Four cabinet doors are each held open by a flat stay. Each stay needs a pivot on the cabinet and one on the door, and a single part should serve both. Measure from the pivot's axis, and heights from the part's underside (mm).
- On the cabinet: it meets an upright rail face 70 from the axis.
- On the door: it lies on a flat rim that runs from 27 to 75 from the axis.
- Shut, the door's one lies in a notch of the sill's lip, which is open 16 to one side of the axis and 20 to the other.
- The stay swings over that lip, which is 10 high.
- Pivot screw: shoulder 8 across, thread M6, 11 long.
- Stay: 5 thick. At full opening a round pocket in its underside, 14 across and 2.5 deep, must drop over the door's pivot and hold.
- Load: a 45 kg door caught at the end of its swing, and wind.
- Outdoors; 1,200 a year.

At 1,200 a year, one shape for both places saves a second part number and set-up. It is cut from 12 mm S235 plate, milled down to 9.5 mm round a boss, and tapped. Then it is welded in place and painted with its neighbour.

The boss is what holds the door. It is 13 mm across and stands 2.5 mm proud, so the stay's 14 mm pocket drops over it with 0.5 mm of play all round and comes to rest on the plate. Its top, at 12 mm, carries the swinging stay 2 mm above the sill's lip. The M6 thread runs through the full 12 mm and takes all 11 mm of the screw.

The square end lies 70 mm from the pivot. On the cabinet it butts against the rail; on the door the tab rests on 43 mm of rim. A width of 28 mm leaves 2 mm on the notch's tighter side. The free end has rounded corners.

The part in CadQuery (millimetres):

```python
"""Stay tab."""

import cadquery as cq

STAY_TAB_L, STAY_BOSS, STAY_DROP = 70, 13, 2.5
STAY_TAB_T = 12

result = (
    cq.Workplane("XY")
    .moveTo((STAY_TAB_L - 14) / 2, 0)
    .rect(STAY_TAB_L + 14, 28)
    .extrude(STAY_TAB_T - STAY_DROP)
    .edges("|Z and <X")
    .fillet(12)
    .union(cq.Workplane("XY").circle(STAY_BOSS / 2).extrude(STAY_TAB_T))
    .cut(cq.Workplane("XY").circle(6 / 2).extrude(STAY_TAB_T))
)
```
